The shaft of a door closer turns a rack against the closing spring. Positions are from the shaft's middle, the same on both sides.
- Rack: module 1.25, 20 degrees, pitch line 7.5 mm from the axis, tooth tips at 6.625, equal teeth and gaps at 7.875, up to 24.6 mm wide.
- Thrust washers, 12.1 mm bore, with inner faces at 12.9.
- Needle bearings for a 12 mm journal, from 14.6 to 22.6, pressed into 15.96 mm seats, which close them to suit 11.97.
- O-ring 11.5 × 2 at 24, slid on from the end, in a housing with a 12.3 mm opening.
- An arm, 7.5 mm thick with a 9 mm square hole, sits against a shoulder at 27, under an M6 × 12 screw. It may go on either end.
- A cap snaps onto the free end, into a groove 1.6 mm wide, 3 mm from the end, 10.4 mm in diameter.
- The shaft goes in through an M22×1 threaded hole.
- Torque up to 48 N m; the arm also pulls sideways with 1.3 kN at 60.
- 100,000 a year.

The pitch line and module fix twelve teeth. So few would be undercut by the hob, so I shift them outwards by 0.3 of the module. The tips reach 18 mm and still pass through the M22 hole. At 48 N m the teeth carry 48/0.0075 = 6.4 kN, and the square, with its tapped hole, twists at close to 400 MPa. The arm's pull bends the journal at about 330 MPa. That calls for tempered 42CrMo4, induction-hardened over its length.

The 11.97 mm journals lie below the tooth roots, so the hob runs out freely, and they are ground for the needles. The gear is 25.5 mm long and leaves 0.15 mm to each washer.

The squares measure 8.9 mm with their corners turned to 11.2, so they pass inside the seal, and a 15-degree cone leads the seal onto the journal. Each flat faces a tooth, so a quarter turn makes no difference at assembly.

CAD program (FreeCAD, mm):

```python
"""Pinion."""

import FreeCAD as App
import Part
from FreeCAD import Vector
from math import acos, cos, hypot, pi, radians, sin, tan

GLAND_L = 9.4
GLAND_SEAT = 23.5
WASHER_T = 1.2
END_FLOAT = 0.3
MODULE, TEETH, SHIFT, PRESSURE, BACKLASH = 1.25, 12, 0.3, 20, 0.12
PITCH_R, TIP_R, ROOT_FILLET = MODULE * TEETH / 2, 9, 0.45
ROOT_R = PITCH_R - MODULE * (1.25 - SHIFT)
GEAR_Y, JOURNAL_D, SHOULDER_Y = GLAND_SEAT - GLAND_L - WASHER_T - END_FLOAT / 2, 11.97, 27
SQUARE, SQUARE_PLAY, SHAFT_Y = 9, 0.1, 33
SQUARE_D, SHAFT_EDGE, SEAL_LEAD_IN = 11.2, 0.3, 1.4  # the corners pass inside the seal, and a 15 degree cone leads it onto the journal
CAP_GROOVE, CAP_GROOVE_AT, CAP_GROOVE_W = 10.4, 3, 1.6  # in the square's corners
SHAFT_M = 6
SHAFT_TAPPED = 13
SHAFT_DRILLED = 16
POINT = tan(radians(31))  # a drill's point rises this much for each mm of radius
Z = Vector(0, 0, 1)


def turned(points):
    """A solid turned about the z axis from its (radius, z) profile."""
    outline = Part.makePolygon([Vector(r, 0, z) for r, z in points + points[:1]])
    return Part.Face(outline).revolve(Vector(0, 0, 0), Z, 360)


def drill(d, depth, top):
    """A drilled hole with its point, from z = top down."""
    bottom = top - depth
    return turned([(0, top), (0, bottom - POINT * d / 2), (d / 2, bottom), (d / 2, top)])


def flank(r):
    """The point of a tooth's involute flank at radius r."""
    involute = lambda a: tan(a) - a
    alpha = radians(PRESSURE)
    half = (MODULE * (pi / 2 + 2 * SHIFT * tan(alpha)) - BACKLASH) / (2 * PITCH_R)
    turn = half + involute(alpha) - involute(acos(min(1, PITCH_R * cos(alpha) / r)))
    return Vector(r * cos(turn), r * sin(turn), -GEAR_Y)


def other_flank(r):
    """The same point on the tooth's other side."""
    p = flank(r)
    return Vector(p.x, -p.y, p.z)


base_r = PITCH_R * cos(radians(PRESSURE))
middle_r = (base_r + TIP_R) / 2
outline = Part.Wire([
    Part.makePolygon([other_flank(base_r), other_flank(ROOT_R / 2), flank(ROOT_R / 2), flank(base_r)]),
    Part.Arc(flank(base_r), flank(middle_r), flank(TIP_R)).toShape(),
    Part.makePolygon([flank(TIP_R), Vector(TIP_R, 0, -GEAR_Y), other_flank(TIP_R)]),
    Part.Arc(other_flank(TIP_R), other_flank(middle_r), other_flank(base_r)).toShape(),
])
tooth = Part.Face(outline).extrude(Vector(0, 0, 2 * GEAR_Y))
gear = Part.makeCylinder(ROOT_R, 2 * GEAR_Y, Vector(0, 0, -GEAR_Y))
gear = gear.multiFuse(
    [tooth.rotated(Vector(0, 0, 0), Z, 360 * i / TEETH) for i in range(TEETH)]
).removeSplitter()
roots = []
for e in gear.Edges:
    c = e.CenterOfMass
    if abs(c.z) < 0.01 and hypot(c.x, c.y) < ROOT_R + 0.01:
        roots.append(e)
gear = gear.makeFillet(ROOT_FILLET, roots)

corner = SQUARE_D / 2
profile = [
    (JOURNAL_D / 2, SHOULDER_Y - SEAL_LEAD_IN),
    (corner, SHOULDER_Y),
    (corner, SHAFT_Y - SHAFT_EDGE),
    (corner - SHAFT_EDGE, SHAFT_Y),
    (0, SHAFT_Y),
]
pinion = turned([(x, -y) for x, y in reversed(profile)] + profile).fuse(gear)

# the drive squares
side = SQUARE - SQUARE_PLAY
square = Part.makeCylinder(TIP_R, SHAFT_Y - SHOULDER_Y, Vector(0, 0, SHOULDER_Y)).cut(
    Part.makeBox(side, side, SHAFT_Y - SHOULDER_Y, Vector(-side / 2, -side / 2, SHOULDER_Y))
)
groove_base = Vector(0, 0, SHAFT_Y - CAP_GROOVE_AT - CAP_GROOVE_W)
groove = Part.makeCylinder((SQUARE_D + 1) / 2, CAP_GROOVE_W, groove_base).cut(
    Part.makeCylinder(CAP_GROOVE / 2, CAP_GROOVE_W, groove_base)
)
drilled = drill(SHAFT_M - 1, SHAFT_DRILLED, SHAFT_Y)
tapped = Part.makeCylinder(SHAFT_M / 2, SHAFT_TAPPED, Vector(0, 0, SHAFT_Y - SHAFT_TAPPED))
for tool in (square, drilled, tapped, groove):
    pinion = pinion.cut(tool).cut(tool.mirror(Vector(0, 0, 0), Z))

result = pinion.removeSplitter()
Part.show(result)
```
